- Joins a sprayer's body to its bottle, carries the inlet valve and dip tube, and lets air into the bottle.
- Datum: the flange face on the foam washer, z up.
- Washer: 27 mm across, 6.8 mm square hole with 0.5 mm corner radii; it must stay on the collar.
- Bottle: its lip, 21 mm inside and 25 mm outside, bears the washer at z -1.
- Cap: clamps down at z 2; 26.2 mm bore.
- Body above: underside at z 1, with a ledge round it that widens from 22.3 to 23.4 mm by z 2. Socket 19.2 mm across, z 1 to 10.5; riser bore 8.6 mm from z 16, roof 22.4 at its lowest. Both narrow upward by 0.6 degrees a side.
- Valve: 4 mm glass ball, lifting 1 mm to a post that ends at z 22.8.
- Dip tube: 5 mm outside, hangs below.
- Air comes down between socket and riser.
- Riser pressure: 13 bar, pushing down with 75 N.
- 1,000,000 a year.

One polypropylene moulding does all of this with a straight pull. The 26 x 2 mm flange is clamped between cap and washer, so the 75 N goes into the bottle's lip and the press fits only have to locate and seal. A recess in the flange takes the body's ledge flush.

Plug and stem are each 0.1 mm a side larger than their bores. The stem ends at z 21.9, clear of the riser's roof. Its 45-degree seat puts the ball's centre at z 19.8, which gives the 1 mm lift. The cup is 4.8 mm wide and deep enough to keep the lifted ball in.

Below, a 4.8 mm socket grips the tube. The 7.4 mm stem round it grips the sides of the washer's square hole and leaves the corners open. Two 1.4 mm holes in the web bring air to those corners.

The part in CadQuery (millimetres):

```python
"""Collar. z is up; the flange's face on the washer, the brief's datum, lies at z -3.5 here."""

from math import radians, sin, tan
import cadquery as cq

CORE_DRAFT = 0.6
TAPER = tan(radians(CORE_DRAFT))
TIGHT = 0.1  # press fits, a side
PLAY = 0.25  # running fits
LIP_Z = 150
CAP_H = 14.4
CAP_TOP, CAP_GAP = 1.3, 0.2
WASHER_T = 1.5
WASHER_SQUEEZE = 0.5
FLANGE_R, FLANGE_T = 13, 2  # the cap clamps this flange of the collar, and the washer under it, on the lip
WASHER_Z = LIP_Z - WASHER_SQUEEZE
CAP_Z = WASHER_Z + WASHER_T + FLANGE_T + CAP_TOP - CAP_H
HEAD_Z = CAP_Z + CAP_H + CAP_GAP
WALL = 1.3
TOWER_R = 10.9
CAP_HOLE_R = TOWER_R + PLAY
PLUG_R, PLUG_H, COLLAR_Z = TOWER_R - WALL, 7, WASHER_Z + WASHER_T - HEAD_Z
LEDGE, LEDGE_H = 0.55, 1  # the cap snaps over this ledge of the body, which lies flush in the collar's flange and keeps the head from lifting
CLAMP_Z = COLLAR_Z + FLANGE_T
BODY_Z = CLAMP_Z - LEDGE_H
RISER_R, RISER_Z, STEM_R, STEM_TOP, STEM_END = 4.3, 12.5, 3.7, 18.4, -9
PORT_D = 1.4
BALL_D = 4
BALL_Z = 16.3
THROAT_R = 1.1
THROAT_Z = BALL_Z - BALL_D / 2 / sin(radians(45))  # the apex of the ball's seat
TUBE_D = 5
TUBE_TOP = -3


def turned(*profile):
    """A solid of revolution about z through points (r, z)."""
    return cq.Workplane("XZ").polyline(profile).close().revolve(360, (0, 0, 0), (0, 1, 0))


cup, web = BALL_D / 2 + 0.4, PLUG_H - WALL
plug, stem, grip = PLUG_R + TIGHT, RISER_R + TIGHT, TUBE_D / 2 - TIGHT
flange = [(FLANGE_R, COLLAR_Z), (FLANGE_R - 0.05, CLAMP_Z), (CAP_HOLE_R + LEDGE + 0.15, CLAMP_Z), (CAP_HOLE_R + 0.15, BODY_Z)]
outside = [*flange, (plug, BODY_Z), (plug - (web - BODY_Z) * TAPER, web), (plug - 0.5, PLUG_H),
           (stem + (RISER_Z - PLUG_H) * TAPER, PLUG_H), (stem - (STEM_TOP - 0.6 - RISER_Z) * TAPER, STEM_TOP - 0.6), (stem - 0.3, STEM_TOP)]
bore = [(cup, STEM_TOP), (cup - 0.05, THROAT_Z + cup - 0.05), (THROAT_R, THROAT_Z + THROAT_R), (THROAT_R, THROAT_Z), (1.8, THROAT_Z - 1), (2, TUBE_TOP),
        (grip, TUBE_TOP), (grip, STEM_END + 1), (grip + 0.5, STEM_END)]
under = [(STEM_R, STEM_END), (STEM_R + 0.25, web), (plug - WALL, web), (plug - WALL + 0.15, COLLAR_Z)]
collar = (
    turned(*outside, *bore, *under)
    .copyWorkplane(cq.Workplane("XY", origin=(0, 0, PLUG_H)))
    .polarArray((plug - WALL + stem) / 2, 0, 360, 2)  # vents
    .hole(PORT_D)
)

result = collar
```
